Datum: the pin's axis, with the push rod running forward from it.

- Joins a rocker lever to a push rod in a pallet truck's fork, and sets the rod's length so that the forks can be levelled.
- The lever's eye is 25.4 mm wide with a 16 mm radius. It swings through 35 degrees on a 15.92 mm pin.
- Circlips on the pin sit 50 mm apart.
- The rod begins 80 mm ahead of the axis with an M16 thread, 30 mm long and open behind. An 8 mm jam nut bears on its end.
- 1 mm of rod length moves the lowered fork by about 2.8 mm at its load wheels.
- Load: 19.6 kN of thrust at every lift of a full load.
- Room: the fork's underside is 14.5 mm above the axis, and ribs stand 31.8 mm to each side.
- Two per truck, 4,000 a year, indoors.

A fork and a threaded shank in one piece carry the thrust without a weld. At 4,000 a year a forging saves cutting most of a bar away, so the clevis is forged in C45, then turned, threaded, slotted, reamed and zinc-plated.

The body is 24 mm high, which leaves 2.5 mm under the fork, and 48 mm wide, 1 mm inside each circlip. Its flanks taper by 7 degrees from mid-height, so that it leaves the die. The slot is 26.5 mm wide, 0.5 mm clear of the lever on each side. The cheeks are 10.75 mm thick, and the pin presses on them with 19.6 kN / (2 × 10.75 × 16) = 57 MPa.

The M16 shank sees 19.6 kN / 157 mm² = 125 MPa. It ends at 106 mm, so 26 mm of thread is engaged, with room to adjust both ways. Both faces are alike, so the clevis can be set by half turns: 1 mm of rod.

The part in FreeCAD (millimetres):

```python
"""Clevis."""

import FreeCAD as App
import Part
from FreeCAD import Vector

ROD_PIN_D = 16
CLEVIS_W, CLEVIS_GAP, CLEVIS_THROAT, CLEVIS_H, COLLAR_D, SHANK = 48, 26.5, 30, 24, 20, (60, 106)

X_AXIS = Vector(1, 0, 0)
Y_AXIS = Vector(0, 1, 0)


def prism(points, direction):
    return Part.Face(Part.makePolygon(points + points[:1])).extrude(direction)


def clevis_forging():
    end = SHANK[0] - 6
    forging = prism([
        Vector(x, -30, z) for x, z in [
            (-14, 0), (-12.5, CLEVIS_H / 2), (end, CLEVIS_H / 2),
            (end + 1.5, 0), (end, -CLEVIS_H / 2), (-12.5, -CLEVIS_H / 2),
        ]
    ], Y_AXIS * 60)
    forging = forging.makeFillet(9, [e for e in forging.Edges if abs(e.CenterOfMass.x + 12.5) < 0.1])
    forging = forging.makeFillet(3, [e for e in forging.Edges if abs(e.CenterOfMass.x - end) < 0.1])
    sides = prism([
        Vector(-60, y, z) for y, z in [
            (CLEVIS_W / 2 - 1.6, -13), (CLEVIS_W / 2, 0), (CLEVIS_W / 2 - 1.6, 13),
            (-CLEVIS_W / 2 + 1.6, 13), (-CLEVIS_W / 2, 0), (-CLEVIS_W / 2 + 1.6, -13),
        ]
    ], X_AXIS * 120)
    collar = Part.makeCylinder(COLLAR_D / 2, SHANK[0] - end + 3, Vector(end - 3, 0, 0), X_AXIS)
    return forging.common(sides).fuse(collar)


shank = Part.makeCylinder(16 / 2, SHANK[1] - SHANK[0], Vector(SHANK[0], 0, 0), X_AXIS)
shank = shank.makeChamfer(1.5, [e for e in shank.Edges if abs(e.CenterOfMass.x - SHANK[1]) < 0.1])

r = CLEVIS_GAP / 2
a, b = Vector(-CLEVIS_THROAT, -r, -20), Vector(CLEVIS_THROAT, -r, -20)
c, d = Vector(CLEVIS_THROAT, r, -20), Vector(-CLEVIS_THROAT, r, -20)
slot = Part.Face(Part.Wire([
    Part.LineSegment(a, b).toShape(),
    Part.Arc(b, Vector(CLEVIS_THROAT + r, 0, -20), c).toShape(),
    Part.LineSegment(c, d).toShape(),
    Part.LineSegment(d, a).toShape(),
])).extrude(Vector(0, 0, 40))
pin_hole = Part.makeCylinder(ROD_PIN_D / 2, 80, Vector(0, -40, 0), Y_AXIS)

clevis = clevis_forging().fuse(shank).cut(slot).cut(pin_hole).removeSplitter()

result = clevis
Part.show(result)
```
